Fill the gap on each side of a servo that turns a robot's forearm. The servo's case is 33.5 mm wide and sits midway between two arm plates whose inner faces are 54 mm apart; four M2.5 threads on a 20 mm square in each side of the case line up with 2.9 mm holes in the plates. At stall the servo twists with 10.6 N m about the arm's length, which both sides share, and the flat of the case is 44 mm long along the arm. Eight fillers a year are needed.

The gap is (54 - 33.5) / 2 = 10.25 mm, and that thickness is the one size that matters, because it centres the servo. I mill the pad from 6061-T6 plate. Nylon would be lighter, but it creeps under small screws and they would lose their grip.

A 32 mm square with 3 mm corners surrounds the 20 mm screw pattern, with 6 mm from each hole's centre to the edge. The four holes are 2.9 mm, so long M2.5 screws pass through plate and pad into the servo.

At stall each pad carries 10.6 / 0.04375 = 242 N sideways, taken at mid-pad. That is 61 N a screw, which the clamped faces hold by friction. The pad needs no threads or steps of its own.

The model, in build123d:

```python
"""Twist pad."""

from build123d import *

CLEAR = {2.5: 2.9, 3: 3.4, 4: 4.5, 5: 5.5, 6: 6.6}
L_SIDE = 54
M_WIDTH = 33.5
M_GRID = 10  # case holes lie on a 20 mm grid
PAD_T, PAD_W = (L_SIDE - M_WIDTH) / 2, 32


def grid(dx, dy, about=(0, 0)):
    """Points at dx and dy to each side of a middle."""
    return [(about[0] + x, about[1] + y) for x in sorted({-dx, dx}) for y in sorted({-dy, dy})]


def drill(points, diameter, plane=Plane.XY, depth=None):
    with Locations(plane), Locations(*points):
        Hole(diameter / 2, depth)


with BuildPart() as pad:
    with BuildSketch():
        RectangleRounded(PAD_W, PAD_W, 3)
    extrude(amount=PAD_T)
    drill(grid(M_GRID, M_GRID), CLEAR[2.5])

result = pad.part
```
